An M8 x 1 inductive sensor, 30 mm long with a 2 mm range, has to watch a flag on a cam shaft. We need something to hold it on the machine's deck.

The shaft lies 42 mm above the deck. The sensor points at it squarely and level, and its face stands 21 mm from the shaft's axis, 1 mm off the flag. A round cap, 25.5 mm in radius, surrounds the flag; the sensor enters through a hole in it. The deck has two M4 threads in line with the sensor, 60 and 73 mm from the shaft's axis. The sensor has a 4 mm thick nut on each side of whatever holds it, and its gap is set by those nuts. There is some vibration and an oily hand now and then. Two a year.

One angle of sheet does this, laser cut and folded once. I take 3 mm stainless 304, 24 mm wide, with a 3 mm inside bend. It stays stiff against a gap of only 1 mm and needs no paint that the nuts would crush.

The upright's face stands 38 mm from the shaft's axis. With a 4 mm nut in front, that leaves 8.5 mm to the cap, so the nut can be turned. The sensor's hole is 8.5 mm, a plain clearance hole 42 mm above the deck; the nuts set the gap along the sensor's thread. The upright ends 12 mm above the hole's centre.

The foot points away from the shaft and is 42 mm long, with 4.5 mm holes at 22 and 35 mm from the upright's face. Both screws lie beyond the sensor's tail, which ends 51 mm from the axis, so the sensor's body isn't over them.

The part in FreeCAD (millimetres):

```python
"""Sensor bracket. The origin lies on the deck, in the plane of the upright's face and midway across its width; x points to the shaft, whose axis lies at x = 38, z = 42.
DECK_Z and CAM_Z are the deck's and the shaft's heights above the floor."""

import FreeCAD as App
import Part
from FreeCAD import Vector

DECK_Z = 655
CAM_Z = 697
BRACKET_T = 3
BRACKET_W = 24
BRACKET_FOOT = 42
BRACKET_SCREWS = (-22, -35)
X = Vector(1, 0, 0)
Z = Vector(0, 0, 1)
CLEARANCE = {3: 3.4, 4: 4.5, 5: 5.5, 6: 6.6, 8: 9}


def drill(shape, places, d, depth, z):
    return shape.cut([Part.makeCylinder(d / 2, depth, p, z * -1) for p in places])


def bent_strip(points, thickness, width):
    """Sheet inside the corner points of its outer face, bent on a radius of one thickness; the points run counter-clockwise."""
    corners = [Vector(x, 0, z) for x, z in points]
    directions = [(b - a).normalize() for a, b in zip(corners, corners[1:])]
    normals = [Vector(-d.z, 0, d.x) * thickness for d in directions]
    inner = [corners[0] + normals[0]] + [c + m + n for c, m, n in zip(corners[1:-1], normals, normals[1:])] + [corners[-1] + normals[-1]]
    profile = Part.Face(Part.makePolygon(corners + inner[::-1] + [corners[0]]))
    strip = profile.translated(Vector(0, -width / 2, 0)).extrude(Vector(0, width, 0))
    for bends, radius in ((inner[1:-1], thickness), (corners[1:-1], 2 * thickness)):
        edges = [e for e in strip.Edges if any(e.CenterOfMass.distanceToPoint(p) < 0.001 for p in bends)]
        strip = strip.makeFillet(radius, edges)
    return strip


BRACKET_H, BRACKET_HOLE = CAM_Z - DECK_Z + BRACKET_W / 2, 8.5

bracket = bent_strip([(-BRACKET_FOOT, 0), (0, 0), (0, BRACKET_H)], BRACKET_T, BRACKET_W)
bracket = drill(bracket, [Vector(x, 0, BRACKET_T) for x in BRACKET_SCREWS], CLEARANCE[4], BRACKET_T, Z)
bracket = drill(bracket, [Vector(0, 0, CAM_Z - DECK_Z)], BRACKET_HOLE, BRACKET_T, X)

result = bracket
Part.show(result)
```
